Side plate of a duct robot's hull, carrying one track; y runs rearward, z up from the ground, in mm.
- Floor at z 14.5: M2.5 at y −100, −16, 70, 124; 3 mm dowels at −88, 110.
- Chin plate from (−134.5, 27) to (−120.5, 14.5).
- End plates at y ±134.5: dowels at z 66, M2.5 at z 32/79.5 front, 22/79.5 rear.
- Lid tabs at z 85.5: M2.5 at y −60±4.5, 40±4.5.
- Drive bracket, inside: 18.5 boss at (112.5, 42); M3 at y 99.5/120.5, z 25.5/58.5.
- Idler slider, 14 × 25, at (−112.5, 42), moving ±1.5; M3 clamps at z 24.5/59.5; jack key from the front at z 32.
- Track guide, outside: 5.5 screw heads at (±55, 20/64); M2.5 at (±80.5, 17/67).
- Switches: M3 at y −22.5/−9.5, z 20.1/56.9.
- Video board (mirrored plate only): M2.5 at y −4/26, z 29/59; its shield, 34 × 22 about (11, 44), reaches 4 into the inner face.
- Pulleys turn 9 outside the inner face; belts pull 120 N. 200 a year, light.

Four neighbours screw into this plate's edges, and that sets its thickness. At 7 mm, a 3 mm dowel keeps 2 mm of metal on each side, and the pulleys still clear the outer face by 2 mm. Bent sheet has no such edge.

It is milled from 6061-T6 plate in two set-ups, with the edge holes drilled in a jig. Four pockets in the inner face, 4.5 mm deep, leave 2.5 mm and save about 70 g. They lie between the screw holes, and their 4.2 mm corners suit an 8 mm cutter. In the mirrored plate, the 89 × 23 mm pocket also takes the video board's shield, with 0.5 mm to spare above, below and in depth.

The idler's window is 17 × 25.2 mm: the slider plus 3 mm of travel. The clamp screws get slots of the same travel, with recesses for their heads. The front plate's lower screw hole runs on as a narrow bore into the window, so the jack key needs no opening of its own. Blind holes 5.8 mm wide and 3.5 mm deep take the guide's screw heads and place it. The bracket's screws are countersunk, clear of the track. Both side plates are drilled alike, so the video board's four holes stay empty here.

The model, in build123d:

```python
"""Left wall."""

from functools import cache
from build123d import *

PITCH = {1.6: 0.35, 2: 0.4, 2.5: 0.45, 3: 0.5, 4: 0.7, 6: 1}  # ISO 261 coarse
CLEARANCE = {1.6: 1.8, 2: 2.4, 2.5: 2.9, 3: 3.4, 4: 4.5}  # ISO 273 medium
SINK = 0.1  # countersunk heads lie this far under the face
LEAD = 0.3  # lead-in chamfer of bores and shafts
PRESS = 0.01  # dowel seats: their radius is this much under the pin's
SIDES = (1, -1)  # both ways from a middle
WALL = 7
END_Y = 139.5
PLATE = 5
IN_Y = END_Y - PLATE
SEAT_Z = 85.5
CHIN_Z = 27
BELLY_Z, FLOOR_T = 12, 2.5
FLOOR_Z = BELLY_Z + FLOOR_T
CHIN_Y = -120.5
FLOOR_SCREWS_Y, FLOOR_DOWELS_Y, END_DOWEL_Z = (-100, -16, 70, 124), (-88, 110), 66
DOWEL = (3, 8)
DOWEL_OUT = 2
FRONT_SCREWS_Z, REAR_SCREWS_Z, HULL_TAP = (32, 79.5), (22, 79.5), 7
WALL_POCKETS, WALL_POCKET_DEPTH = [(-97, -29, 26, 58), (-9, 80, 32.5, 55.5), (-46, 30, 63, 80), (86, 124, 68, 80)], 4.5  # y0, y1, z0, z1
LID_SCREWS_Y = (-60, 40)
TAB_SCREW_Y = 4.5
AXLE_Y, AXLE_Z = 112.5, 42
BOSS_D = 18.5
BRACKET_HOLES = [(y, z) for y in (8, -13) for z in (16.5, -16.5)]
SLIDER = (14, 25)
SLIDER_R = 1.6
TENSION = 1.5
BLOCK_SCREW_Z = 17.5
BLOCK_RECESS = (7.6, 1.5)
JACK_Z = FRONT_SCREWS_Z[0] - AXLE_Z
COVER_SCREWS = [(y, z) for y in (55, -55) for z in (22, -22)]
GUIDE_PILOT = (5.8, 3.5)
GUIDE_SCREWS = [(y, z) for y in (80.5, -80.5) for z in (25, -25)]  # reached from outside, in the gaps between cover and wheels
LIFT_Y = -16
STROKE = 18
FLOAT = 6
CARRIER_Z = 29
CARRIER_T = 9.5
CARRIAGE_Z = CARRIER_Z + CARRIER_T + FLOAT
CARRIAGE_T = 6
SWITCH_HOLES_Y = (-6.5, 6.5)
SWITCH_REACH = 6.4
SWITCHES_Z = (CARRIAGE_Z + CARRIAGE_T + SWITCH_REACH, CARRIAGE_Z - STROKE - SWITCH_REACH)
MODULE_AT = (11, 44)
MODULE_HOLES = [(MODULE_AT[0] + y, MODULE_AT[1] + z) for y in (-15, 15) for z in (-15, 15)]


def turned(*corners):
    """A solid of revolution about Z through (radius, z) corners; a third size rounds its corner."""
    with BuildPart() as solid:
        with BuildSketch(Plane.XZ) as section:
            Polygon(*[c[:2] for c in corners], align=None)
            for r, z, blend in (c for c in corners if len(c) > 2):
                fillet(section.vertices().sort_by_distance((r, z))[0], blend)
        revolve(axis=Axis.Z)
    return solid.part


def drilled(d, depth, lead=0, point=False):
    """A hole down from z = 0, with a lead-in and a drill's point if asked."""
    mouth = [(d / 2 + lead, 0), (d / 2, -lead)] if lead else [(d / 2, 0)]
    return turned((0, 0), *mouth, (d / 2, -depth), (0, -depth - 0.3 * d * point))


def tapped(d, depth):
    """A blind thread, with its core hole two pitches deeper."""
    core, end = d - PITCH[d], depth + 2 * PITCH[d]
    return turned((0, 0), (d / 2, 0), (d / 2, -depth), (core / 2, -depth), (core / 2, -end), (0, -end - 0.3 * core))


def sink_d(d):
    return 2.24 * d + 2 * SINK  # ISO 10642


def countersunk(d, depth):
    r, top = CLEARANCE[d] / 2, sink_d(d) / 2
    return turned((0, 0), (top, 0), (r, r - top), (r, -depth), (0, -depth))


def facing(at, way, across=None):
    """The place at a point whose z looks along way."""
    return Location(Plane(origin=at, x_dir=across, z_dir=way))


def cut(tool, points, way=(0, 0, 1)):
    """Takes a hole out of the part in hand at each point of a face that looks along way."""
    with Locations(*[facing(p, way) for p in points]):
        add(tool, mode=Mode.SUBTRACT)


def level(points, z):
    return [(x, y, z) for x, y in points]


def oblong(x0, x1, y0, y1, r=0, mode=Mode.ADD):
    """A rectangle between bounds, with rounded corners, in the sketch in hand."""
    with Locations(((x0 + x1) / 2, (y0 + y1) / 2)):
        RectangleRounded(x1 - x0, y1 - y0, r, mode=mode) if r else Rectangle(x1 - x0, y1 - y0, mode=mode)


DOWN = (0, 0, -1)
WALL_BRACKET_HOLES = [(AXLE_Y + y, AXLE_Z + z) for y, z in BRACKET_HOLES]
WALL_COVER_HOLES, WALL_GUIDE_HOLES = ([(y, AXLE_Z + z) for y, z in screws] for screws in (COVER_SCREWS, GUIDE_SCREWS))
WALL_BLOCK_HOLES = [(-AXLE_Y, AXLE_Z + s * BLOCK_SCREW_Z) for s in SIDES]
WALL_SWITCH_HOLES = [(LIFT_Y + y, z) for z in SWITCHES_Z for y in SWITCH_HOLES_Y]
WALL_EDGE_HOLES = [  # the way that the edge looks, and its M2.5 holes
    ((-1, 0, 0), [(-IN_Y, z) for z in FRONT_SCREWS_Z]),
    ((1, 0, 0), [(IN_Y, z) for z in REAR_SCREWS_Z]),
    ((0, -1, 0), [(y, FLOOR_Z) for y in FLOOR_SCREWS_Y]),
    ((0, 1, 0), [(y + s * TAB_SCREW_Y, SEAT_Z) for y in LID_SCREWS_Y for s in SIDES]),
]
WALL_DOWELS = [((-1, 0, 0), [(-IN_Y, END_DOWEL_Z)]), ((1, 0, 0), [(IN_Y, END_DOWEL_Z)]), ((0, -1, 0), [(y, FLOOR_Z) for y in FLOOR_DOWELS_Y])]
DOWEL_SEAT = (DOWEL[0] - 2 * PRESS, DOWEL[1] - DOWEL_OUT)
WINDOW = (SLIDER[0] + 2 * TENSION, SLIDER[1] + 0.2)
JACK_MOUTH, JACK_WAY = (-IN_Y, AXLE_Z + JACK_Z), (2.5 - PITCH[2.5], IN_Y - AXLE_Y - SLIDER[0] / 2)  # the plate screw's core hole runs on into the window


@cache
def make_left_wall():
    """Drawn in the side view: the hull's y runs along x here, and its z along y. The inner face is at z = 0, the outer at z = 7."""
    with BuildPart() as wall:
        with BuildSketch():
            Polygon((-IN_Y, CHIN_Z), (CHIN_Y, FLOOR_Z), (IN_Y, FLOOR_Z), (IN_Y, SEAT_Z), (-IN_Y, SEAT_Z), align=None)
            with Locations((-AXLE_Y, AXLE_Z)):
                RectangleRounded(*WINDOW, SLIDER_R, mode=Mode.SUBTRACT)
            with Locations(*WALL_BLOCK_HOLES):
                SlotCenterToCenter(2 * TENSION, CLEARANCE[3], mode=Mode.SUBTRACT)
        extrude(amount=WALL)
        with BuildSketch():
            for pocket in WALL_POCKETS:
                oblong(*pocket, 4.2)
        extrude(amount=WALL_POCKET_DEPTH, mode=Mode.SUBTRACT)
        with BuildSketch(Plane.XY.offset(WALL)):
            with Locations(*WALL_BLOCK_HOLES):
                SlotCenterToCenter(2 * TENSION, BLOCK_RECESS[0])
        extrude(amount=-BLOCK_RECESS[1], mode=Mode.SUBTRACT)
        cut(drilled(*JACK_WAY), [(*JACK_MOUTH, WALL / 2)], (-1, 0, 0))
        cut(drilled(BOSS_D, WALL, LEAD), [(AXLE_Y, AXLE_Z, 0)], DOWN)
        cut(countersunk(3, WALL), level(WALL_BRACKET_HOLES, WALL))
        cut(drilled(*GUIDE_PILOT, LEAD), level(WALL_COVER_HOLES, WALL))
        cut(drilled(3, WALL), level(WALL_SWITCH_HOLES, WALL))
        cut(drilled(2.5, WALL), level(MODULE_HOLES + WALL_GUIDE_HOLES, WALL))
        for way, points in WALL_EDGE_HOLES:
            cut(tapped(2.5, HULL_TAP), level(points, WALL / 2), way)
        for way, points in WALL_DOWELS:
            cut(drilled(*DOWEL_SEAT, point=True), level(points, WALL / 2), way)
    return wall.part


result = make_left_wall()
```
